- Joins a robot's side plate to the end cover that wraps round its edge, and supports one end of a cross member while that is being fitted.
- Datum: the point on the plate's edge where the top starts to slope; x forward, z up, depth inward from the plate's inner face, in mm.
- Plate edge: (0, 0), (51, -42.8), (51, -108), (30, -129).
- Cover screws, M4, square to the edge at depth 7: (25.3, -21.2), (51, -78.3), (41.1, -117.9).
- Side plate screws, M4: (3, -65) and (26, -78).
- Cross member: its end tab spans x -47 to -1, and its lower edge is at z -17.
- A motor bracket fills the space up to x 24 and z -87.
- Load: 125 N upward at x 77.5, when someone lifts the robot by its bumper.
- All screws are driven from outside, with no hand behind.
- 1,000 a year.

Five threads in four directions, behind a closed skin, suit a folded sheet bracket with clinch nuts. It is laser-cut from 1.5 mm 5052 and bent. At 1,000 a year a press tool isn't worth having.

The flat web lies on the side plate. Three tabs, 18 mm wide and 15 mm deep, turn inward along the sloping, upright and lower edges, each with a 5.4 mm hole for its nut. These three holes end only 1.3 mm from the bend, which would pull them oval, so they are laser-cut at 4 mm and opened to 5.4 mm after bending. The web stands 4 mm back from the plate's edge so that the bends have room.

The lift acts 63 mm ahead of the middle of the two side screws, which are 26.4 mm apart: 125 x 63 / 26.4 = 300 N on each. With its share of the lift itself the front one takes about 350 N, little for an M4.

An arm, 6 mm high at its tip, reaches back at z -17. The cross member rests on it, against a stop with 0.2 mm of play, so it sits level while its screw goes in. Its far end has to be held until the first screw is tight. The web's lower part starts at x 27, clear of the motor bracket.

The model, in FreeCAD:

```python
"""Corner bracket. X points forward from the robot's middle, Y up from the floor, and Z is the depth; the brief's datum lies at (145, 182, 0)."""

import math
import FreeCAD as App
import Part
from FreeCAD import Vector

CLINCH_HOLE = 5.4
TAB_PLAY = 0.2  # between the stop and the cross member
BODY_W = 236
BOTTOM_Z, TOP_Z = 53, 182
SHOULDER_X, NOSE_X = 145, 196
SLOPE = 40
CHIN = 21
BROW_Z = TOP_Z - (NOSE_X - SHOULDER_X) * math.tan(math.radians(SLOPE))
SIDE_T = 3
INNER_Y = BODY_W / 2 - SIDE_T
SHEET_T, SHEET_R = 1.5, 1.5  # thickness and inside bend radius
SHEET_BEND = SHEET_T + SHEET_R
RELIEF = 2
SCREW_Y = 108
CORNER_SCREWS = [(148, 117), (171, 104)]  # behind the tyre
DECK_L = 238
SEAM = 0.5
COVER_START_X = DECK_L / 2 + SEAM
FACETS = {"top": ((COVER_START_X, TOP_Z), 0, 12.5), "slope": ((SHOULDER_X, TOP_Z), SLOPE, 33),
          "upright": ((NOSE_X, BROW_Z), 90, 35.5), "chin": ((NOSE_X, BOTTOM_Z + CHIN), 135, 14)}
TAB_W, TAB_H, TAB_ROOT = 18, 15, 1  # the corner bracket's tabs
CORNER_FOOT = (172, 97)  # the step that clears the motor bracket
CORNER_BACK_X, CORNER_TOP_Z = 141, 150
LEDGE_X, LEDGE_H = 114, 6  # the corner bracket's arm, on which the cross member rests
CROSS_X1 = 144
CROSS_TAB_H = 17
LEAD_IN = 0.5


def polar(radius, angle):
    return radius * math.cos(math.radians(angle)), radius * math.sin(math.radians(angle))


def on_facet(name, along=None, out=0.0):
    """A point of the side plate's front edge, by default at that facet's screw; out lifts it off the edge."""
    (x, z), turned, screw_at = FACETS[name]
    dx, dz = polar(screw_at if along is None else along, -turned)
    nx, nz = polar(out, 90 - turned)
    return x + dx + nx, z + dz + nz


def flange_section(t, r, height, root=0.0):
    """A square bend with its leg. The outer mould line is the origin, the sheet comes from -X and the leg rises along Y."""
    bend = r + t
    centre = Vector(-bend, bend, 0)
    outer_mid = centre + Vector(*polar(bend, -45), 0)
    inner_mid = centre + Vector(*polar(r, -45), 0)
    leg = [Vector(0, bend, 0), Vector(0, height, 0), Vector(-t, height, 0), Vector(-t, bend, 0)]
    flat = [Vector(-bend, t, 0), Vector(-bend - root, t, 0), Vector(-bend - root, 0, 0), Vector(-bend, 0, 0)]
    edges = [
        Part.Arc(flat[-1], outer_mid, leg[0]).toShape(),
        *Part.makePolygon(leg).Edges,
        Part.Arc(leg[-1], inner_mid, flat[0]).toShape(),
        *Part.makePolygon(flat).Edges,
    ]
    return Part.Face(Part.Wire(edges))


def flange(at, outward, rising, t, r, height):
    """The section of a flange, set on its mould line; it reaches a little way into the flat."""
    turn = App.Rotation(outward, rising, outward.cross(rising), "XYZ")
    return flange_section(t, r, height, RELIEF).transformed(App.Placement(at, turn).toMatrix())


BRACKET_FACETS = ("slope", "upright", "chin")


def corner_web():
    """The corner bracket's flat web, set back from the side plate's edge to clear the bends of its tabs."""
    back = SHEET_BEND + TAB_ROOT
    step_x, step_z = CORNER_FOOT
    slope_start = on_facet("slope", FACETS["slope"][2] - TAB_W, -back)
    brow = on_facet("upright", back * math.tan(math.radians(90 - SLOPE) / 2), -back)
    jaw = on_facet("chin", back * math.tan(math.radians(45) / 2), -back)
    chin_end = on_facet("chin", FACETS["chin"][2] + TAB_W / 2 + 2, -back)
    stop_x, ledge_z = CROSS_X1 + TAB_PLAY, TOP_Z - CROSS_TAB_H
    points = [(step_x, chin_end[1]), chin_end, jaw, brow, slope_start, (stop_x + LEAD_IN, slope_start[1]), (stop_x, slope_start[1] - LEAD_IN), (stop_x, ledge_z),
              (LEDGE_X, ledge_z), (LEDGE_X, ledge_z - LEDGE_H), (CORNER_BACK_X, CORNER_TOP_Z), (CORNER_BACK_X, step_z), (step_x, step_z)]
    return Part.Face(Part.makePolygon([Vector(x, y, 0) for x, y in points + points[:1]]))


web = corner_web().extrude(Vector(0, 0, SHEET_T))
tabs, holes = [], []
for name in BRACKET_FACETS:
    outward = Vector(*polar(1, 90 - FACETS[name][1]), 0)
    rising = Vector(0, 0, 1)
    across = outward.cross(rising)
    section = flange(Vector(*on_facet(name), 0), outward, rising, SHEET_T, SHEET_R, TAB_H)
    tabs.append(section.translated(across * (-TAB_W / 2)).extrude(across * TAB_W))
    holes.append(Part.makeCylinder(CLINCH_HOLE / 2, SHEET_T, Vector(*on_facet(name), INNER_Y - SCREW_Y), outward * -1))
for x, y in CORNER_SCREWS:
    holes.append(Part.makeCylinder(CLINCH_HOLE / 2, SHEET_T, Vector(x, y, 0)))

bracket = web.multiFuse(tabs).removeSplitter()
result = bracket.cut(holes)
Part.show(result)
```
